- Stops a hammer arm at the end of its return and holds it parked. A blow that misses can also bring the arm round to it from below.
- Datum: middle of its rear face, which lies on a vertical wall. The arm's pivot is 88 mm in front, at the same height.
- Arm: 40 mm square tube, its middle line through the pivot. It must rest 38° above the rear horizon, or 38° below it from underneath. At 35° it would hit the body's edge.
- The arm's tail sweeps 38 mm round the pivot.
- Two M6 screws, 10.5 mm above and below the datum, with 18 mm washers and metal sleeves 12 mm outside, 20 mm long.
- Arrival: about 4 J, or 10 J with a flail (estimates). Steady push: 35 N m.
- One a year.

The tube should land flat, not on an edge, so the pad has a 38° slope at the top and the same at the bottom. One piece then serves both ways of arriving.

It is milled from hard polyurethane block: tough, springy, and with no mould to pay for. It is 40 mm wide like the tube, 69 mm high and 24 mm deep, which keeps it 26 mm clear of the arm's tail. Each slope is 16 mm long. The steady push acts 73.6 mm from the pivot: 35/0.0736 = 475 N, or 0.74 MPa on the slope.

Before the tube reaches the body's edge the pad can give about 3.3 mm. Whether that absorbs 10 J is to be tested.

The sleeves take the screws' clamp, as plastic would creep under it. Their holes are 11.5 mm, so the pad grips them, and 19 mm recesses take the washers.

The model, in CadQuery:

```python
"""Stop pad."""

import math
import cadquery as cq

NOTCH_Y = -72
PIVOT_Y = -160
ARM_BACK = 38
TUBE = 40
PAD_W, PAD_T, PAD_H = 40, 24, 69
PAD_SCREW_Z, PAD_SLEEVE = (-10.5, 10.5), (12, 6.4, 20)
PAD_HOLE, PAD_CBORE = PAD_SLEEVE[0] - 0.5, 19  # the pad grips its sleeves, which take the screws' clamp


def pad_outline():
    """Side view from the middle of its rear face; the tube lies on one slope at each end of its way."""
    rise, reach = math.tan(math.radians(ARM_BACK)), NOTCH_Y - PIVOT_Y
    front = (reach - PAD_T) * rise - TUBE / 2 / math.cos(math.radians(ARM_BACK))
    upper = [(0, PAD_H / 2), ((PAD_H / 2 - front) / rise - PAD_T, PAD_H / 2), (-PAD_T, front)]
    return upper + [(y, -z) for y, z in upper[::-1]]


pad = (
    cq.Workplane("XY")
    .polyline(pad_outline())
    .close()
    .extrude(PAD_W / 2, both=True)
    .faces("<X")
    .workplane(origin=(0, 0, 0))
    .pushPoints([(z, 0) for z in PAD_SCREW_Z])
    .cboreHole(PAD_HOLE, PAD_CBORE, PAD_T - PAD_SLEEVE[2])
)

result = pad
```
